In the neck of a robot's wrist, a hollow shaft passes the drive from a long splined tube to a bevel gear, while a second shaft turns inside it. Lengths count from its rear end, where the tube enters.

- Tube: external spline, module 0.8, 43 teeth, entering 23 mm.
- Outer bearings: two of 40 x 62 x 12 mm, at 51 to 63 and 191 to 203 mm.
- Bevel gear: bore 40 mm, from 203 to 228 mm, on a 5 x 5 x 16 key. The inner shaft's own gear reaches into this bore with a 28 mm hub, from 218 mm on.
- The inner shaft comes in from the rear with a bearing of 20 x 32 x 7 mm, which ends at 53 to 60 mm. Two of 17 x 30 x 7 mm sit at 203 to 217 mm.
- 24 N m, reversing, 2,350 rpm.
- 300 a year.

Everything is set by what must pass what. The rear socket's spline has a 32.8 mm bore, so the inner shaft's 32 mm bearing slides through it to a seat of 32.02 mm. The spline is 25 mm deep and ends in a 37 mm undercut, where the shaping tool runs out.

Outside, a 46 mm head holds the socket and gives the rear bearing its shoulder at 51 mm. From there one 40 mm journal runs to the end, at 222 mm, for both bearings and the gear. Inside, a 26 mm bore opens to a 30 mm seat at 203 mm for the front pair.

The keyseat lies above that seat and leaves only 2 mm of wall. The key's force is 24 / 0.020 = 1,200 N, about 36 MPa on its flank, so the tough 42CrMo4 bears it. The stub is turned from tube, then the spline is shaped and the keyseat cut.

The part in build123d (millimetres):

```python
"""Bend stub. Its z runs forward and is 0 at the wrist's centre, where the bevel gears' axes cross; the rear end lies at z = -258."""

import math
from collections import namedtuple
from build123d import *

X, Y, Z = Vector(1, 0, 0), Vector(0, 1, 0), Vector(0, 0, 1)
BEARINGS = {6000: (10, 26, 8), 6901: (12, 24, 6), 6902: (15, 28, 7), 6903: (17, 30, 7), 6203: (17, 40, 12), 6804: (20, 32, 7), 6205: (25, 52, 15),
            16006: (30, 55, 9), 6908: (40, 62, 12), 6909: (45, 68, 12), 6009: (45, 75, 16), 6910: (50, 72, 12), 6812: (60, 78, 10),
            6815: (75, 95, 10), 6838: (190, 240, 24)}  # all of clearance C3
JOURNAL = {number: bore + 0.01 for number, (bore, _, _) in BEARINGS.items()}  # k5
SEAT = {number: outside - 0.01 for number, (_, outside, _) in BEARINGS.items()}  # K7
FREE_SEAT = {number: outside + 0.02 for number, (_, outside, _) in BEARINGS.items()}  # G7: the outer ring slides in by hand
Key = namedtuple("Key", "w h length sunk")  # DIN 6885 A
BEND_KEY = Key(5, 5, 16, 3)
TWIST_KEY = Key(5, 5, 20, 3)
STEP = 0.5  # lead-in of turned pieces
Teeth = namedtuple("Teeth", "module count backlash")
BEND_SPLINE = Teeth(0.8, 43, 0)
Mitre = namedtuple("Mitre", "teeth width front hub collar back bore key")  # front and back: from the cones' apex
BEND_MITRE = Mitre(Teeth(3, 24, 0.2), 13, 30, 54, 46, 55, 40, BEND_KEY)
TWIST_MITRE = Mitre(Teeth(2.5, 18, 0.2), 9, 18.5, 28, 21, 41, 17, TWIST_KEY)


def spline_bore(teeth):
    return teeth.module * (teeth.count - 2)


def way(at, axis, x=None):
    """The place at a point whose z runs along axis."""
    return Plane(at, x or (Y if abs(axis.X) > 0.9 else X), axis).location


BEND_STUB = (-258, [(46, -207), (JOURNAL[6908], -36)],
             [(spline_bore(BEND_SPLINE), -207), (spline_bore(BEND_SPLINE), FREE_SEAT[6804], -205), (FREE_SEAT[6804], -198), (26, -55), (SEAT[6903], -36)])


def shape(corners):
    """A face through corners (x, y) or (x, y, radius)."""
    points, edges, ends = [Vector(*c[:2]) for c in corners], [], []
    for k, corner in enumerate(corners):
        before, after = (points[k - 1] - points[k]).normalized(), (points[(k + 1) % len(points)] - points[k]).normalized()
        back = corner[2] / math.tan(math.radians(before.get_angle(after)) / 2) if corner[2:] else 0
        ends.append((points[k] + before * back, points[k] + after * back))
        if back:
            edges.append(Edge.make_tangent_arc(ends[k][0], -before, ends[k][1]))
    edges += [Edge.make_line(a[1], b[0]) for a, b in zip(ends, ends[1:] + ends[:1]) if (a[1] - b[0]).length > 1e-6]
    face = Face(Wire(edges))
    return face if face.normal_at().Z > 0 else -face


def rectangle(width, height, radius=0, x=0, y=0):
    return shape([(x + a * width / 2, y + b * height / 2, radius) for a, b in ((-1, -1), (1, -1), (1, 1), (-1, 1))])


def section(corners):
    """A half section (radius, z) to revolve about Z."""
    return shape(corners).moved(Plane.XZ.location)


def steps(start, runs):
    """(radius, z) along runs (diameter, end) and cones (diameter, diameter, end)."""
    points = []
    for run in runs:
        points += [p for p in ((run[0] / 2, start), (run[-2] / 2, run[-1])) if p not in points[-1:]]
        start = run[-1]
    return points


def turned_corners(start, outside, inside, lead=STEP):
    """The half section of a turned piece, anticlockwise, with a lead-in on each square edge."""
    inner, end = steps(start, inside), outside[-1][-1]
    if not inner or inner[-1][1] < end:
        inner += [(0, inner[-1][1] if inner else start), (0, end)]
    points, corners = [Vector(*p) for p in steps(start, outside) + inner[::-1]], []
    for before, point, after in zip(points[-1:] + points, points, points[1:] + points[:1]):
        a, b = before - point, after - point
        size = min(lead, a.length / 3, b.length / 3) if point.X and abs(a.dot(b)) < 1e-6 and a.cross(b).Z < 0 else 0
        corners += [point + a.normalized() * size, point + b.normalized() * size] if size else [point]
    return [(p.X, p.Y) for p in corners]


def turned(*sizes):
    return section(turned_corners(*sizes))


def flank(teeth, radius):
    """Half the angle of a tooth gap at this radius: 20 degree involute."""
    pitch, angle = teeth.module * teeth.count / 2, math.radians(20)
    roll = math.acos(min(1, pitch * math.cos(angle) / radius))
    return (math.pi * teeth.module / 2 + teeth.backlash) / (2 * pitch) + math.tan(roll) - roll - (math.tan(angle) - angle)


def polar(radius, angle):
    return Vector(radius * math.cos(angle), radius * math.sin(angle))


def spline_outline(teeth):
    """The outline that the shaping tool cuts for the socket of a splined shaft."""
    m, pitch = teeth.module, teeth.module * teeth.count / 2
    side = [(r, flank(teeth._replace(backlash=-0.08), r)) for r in (pitch - 1.1 * m, pitch - 0.4 * m, pitch + 0.3 * m, pitch + 1.1 * m)]
    side = [(r, -a) for r, a in side[::-1]] + side
    return [tuple(polar(r, a + 2 * math.pi * k / teeth.count))[:2] for k in range(teeth.count) for r, a in side]


def spline_socket(teeth, z):
    return Face(Wire.make_polygon([(x, y, z) for x, y in spline_outline(teeth)]))


def key_place(shaft, key, z):
    """The floor of a keyway on the +X side of a shaft."""
    return way((shaft / 2 - key.sunk, 0, z), X, Z)


def key_outline(key):
    return rectangle(key.length, key.w, key.w / 2)


def grooved_piece(sizes, grooves):
    """grooves: (diameter of the rim, diameter of the floor, from, to)."""
    with BuildPart() as piece:
        revolve(turned(*sizes))
        for rim, floor, start, end in grooves:
            add(ring(*sorted((2 * rim - floor, floor)), start, end), mode=Mode.SUBTRACT)
    return piece.part


def mitre_key(mitre, back, side):
    """The keyseat under a mitre gear that lies on this side of its back face."""
    return key_place(mitre.bore, mitre.key, back + side * (mitre.key.length / 2 + 1))


BEND_STUB_KEY, TWIST_STUB_KEY = (mitre_key(mitre, -mitre.back, 1) for mitre in (BEND_MITRE, TWIST_MITRE))
BEND_SOCKET = 25
BEND_UNDERCUT = (spline_bore(BEND_SPLINE), 37, BEND_STUB[0] + BEND_SOCKET, BEND_STUB[0] + BEND_SOCKET + 4)


def ring(bore, outside, z0, z1):
    with BuildPart() as part:
        revolve(section([(bore / 2, z0), (outside / 2, z0), (outside / 2, z1), (bore / 2, z1)]))
    return part.part


sizes = BEND_STUB
spline = BEND_SPLINE
undercut = BEND_UNDERCUT
key = BEND_KEY
place = BEND_STUB_KEY

with BuildPart() as shaft:
    add(grooved_piece(sizes, [undercut]))
    extrude(spline_socket(spline, sizes[0]), undercut[2] - sizes[0], dir=Z, mode=Mode.SUBTRACT)
    extrude(key_outline(key).moved(place), key.h, mode=Mode.SUBTRACT)

result = shaft.part
```
